- Two thin curved arms hang under a flyer's tailplane and hold its angle by a pin through both. This part keeps them parallel and the right distance apart.
- Arms: 0.15 mm thick, inner faces 3.0 mm apart. Each has a slot of 0.85 × 0.2 mm, centred 5 mm behind the tail's hinge line and 2 mm below it, with its long side parallel to the tailplane.
- The pin is 0.3 mm thick and goes through holes of 0.35 mm, so the arms must stay in line.
- The assembly turns through 90° about the hinge line, from level to upright, with the tail's rear end going up. The boom lies below that line, and its end reaches 0.75 mm behind it.
- Loads are those of a hand setting the tail, and of crashes. 20 a year.

The pin finds both arms only if they stay parallel, and with 0.05 mm of play in each hole there is little to spare. So the distance between them should come from a cut edge and not from how the glue sets.

I use a flat plate of 0.15 mm phenolic laminate, laser-cut. Its body is 3.0 mm wide, so its shoulders rest on the arms' inner faces. A tab on each side, 0.8 mm long, fills the arm's slot and ends flush with the outer face, where nothing then sticks out to rub.

The body is 2.0 mm deep, more than the tabs, which gives 0.6 mm of shoulder at each end of a tab. Those shoulders keep the arms from skewing. The plate spans from 4 to 6 mm behind the hinge line, so with the tail level it stays 3 mm clear of the boom's end. That is where it comes nearest: as the tail turns up, the plate swings up and away from the boom, and with the tail upright it lies 4 to 6 mm above the hinge line.

The part in build123d (millimetres):

```python
"""Rocker brace: the plate between the two arms, or rockers.

Drawn about its own middle, which lies 5 mm behind the tail's hinge line and 2 mm below it; x runs across the arms, y aft.
"""

from build123d import *

SHEET = 0.15  # thickness of the brace and of each arm
BOOM_HALF = 2
ROCKER_PLAY = 0.2
ROCKER_Y = BOOM_HALF - SHEET - ROCKER_PLAY - SHEET / 2
BRACE_WIDTH = 0.8


def plate(sketch, thickness=SHEET):
    with BuildPart() as part:
        extrude(sketch.sketch, thickness / 2, dir=(0, 0, 1), both=True)
    return part.part


with BuildSketch() as sketch:
    Rectangle(2 * ROCKER_Y - SHEET, BRACE_WIDTH + 1.2)
    Rectangle(2 * ROCKER_Y + SHEET, BRACE_WIDTH)

result = plate(sketch)
```
